Inside the drive box of a hand exoskeleton, five pairs of 0.8 mm cords leave their pulleys at angles of up to 27° and must enter five hollow screws straight. The screws end inside a bulkhead 10 mm thick and 70 mm wide. From the middle of its inner top edge, their axes lie at 0, ±11.5 and ±23 mm across; the middle and the outermost are 6 mm down, the other two 14 mm. Blocks at the bulkhead's foot begin 19 mm down. Its top has two pilot holes for 2.9 mm screws, 5 mm in from the edge and 62 mm apart. A cord pulls with up to 113 N and runs to and fro at every grip. The box is dry, and 20 guides are needed a year.

A cord that turns 27° under 113 N presses sideways with 2 x 113 x sin 13.5° = 53 N. On a sharp edge it would soon fray, so each eye is rounded to 2.2 mm where the cords come in.

That radius needs depth, and the plate is 5 mm thick. The eyes are 2.4 mm wide, enough for the two cords of a finger side by side, and sit exactly on the screws' axes.

The plate hangs over the bulkhead's edge by a 2.5 mm flange with two screws. These screws hold the cords' sideways push. It is greatest when thumb, index and middle finger pull without the other two, as their cords turn the same way, by 27°, 13° and 8°: 113 x (sin 27° + sin 13° + sin 8°) = 92 N. That is 46 N a screw, or 6 MPa on the flange's holes, which PA12 bears easily. The plate ends 18.7 mm down, just above the blocks.

I sinter it in PA12. Standing the eyes upright in the printer keeps their holes round, but the layers would leave steps in a printed rounding.

Nor would eyes in bare nylon last. On the rounding a cord presses with 113 / (2.2 x 0.8) = 64 MPa, where sintered PA12 has a strength of about 48 MPa and a grainy surface: the cord would saw a groove and fray in it. So each eye is an eyelet of polished stainless steel, 7 mm across and 5 mm long, which has the 2.4 mm bore and the 2.2 mm rounding. It is bonded into a plain 7.2 mm hole in the plate. That leaves 1.1 mm of nylon under the two lower ones. The cords push the eyelets toward the bulkhead, which backs them, so the bond carries little. The eyelets are turned, five to a guide, or 100 a year.

CAD program (CadQuery, mm):

```python
"""Cord guide. Turns each pair of cords straight into its adjuster; it hangs on the bulkhead's inner top edge, the origin"""

import cadquery as cq

M3_CLEAR = 3.4
PEG_PLAY = 0.3
SERVO_EAR_T = 2.5
BOX_W = 138
BOX_WALL = 1.6
BED_Z = 30
BED_Y = 35
BULKHEAD_X, BULKHEAD_T, BULKHEAD_W, BULKHEAD_H, BULKHEAD_KNEE = BOX_W / 2 - BOX_WALL, 10, 70, 30, 11
CORD_GUIDE_T, CORD_EYELET_D, CORD_EYELET_PLAY = 5, 7, 0.2  # polished stainless eyelets are bonded in, as long as the plate is thick, with a 2.4 bore rounded to 2.2 where the cords come in
CORD_GUIDE_SCREWS = [(BULKHEAD_X - BULKHEAD_T / 2, BED_Y + side * 31) for side in (-1, 1)]
ADJUSTERS = [(BED_Y + 11.5 * (2 - k), 46 if k % 2 else 54) for k in range(5)]  # the hollow screws' axes, y and z in the box, where this part's origin lies at y = 35 and z = 60

low, flange = BULKHEAD_KNEE + PEG_PLAY - BULKHEAD_H, BULKHEAD_T - 1
guide = (
    cq.Workplane("XZ")
    .polyline([(0, 0), (flange, 0), (flange, SERVO_EAR_T), (1 - CORD_GUIDE_T, SERVO_EAR_T), (-CORD_GUIDE_T, SERVO_EAR_T - 1), (-CORD_GUIDE_T, low), (0, low)])
    .close()
    .extrude(BULKHEAD_W / 2, both=True)
)
eyelets = (
    cq.Workplane("YZ")
    .pushPoints([(y - BED_Y, z - BED_Z - BULKHEAD_H) for y, z in ADJUSTERS])
    .circle((CORD_EYELET_D + CORD_EYELET_PLAY) / 2)
    .extrude(-CORD_GUIDE_T)
)
screws = (
    cq.Workplane("XY")
    .pushPoints([(BULKHEAD_T / 2, y - BED_Y) for _, y in CORD_GUIDE_SCREWS])
    .circle(M3_CLEAR / 2)
    .extrude(SERVO_EAR_T)
)

result = guide.cut(eyelets).cut(screws)
```
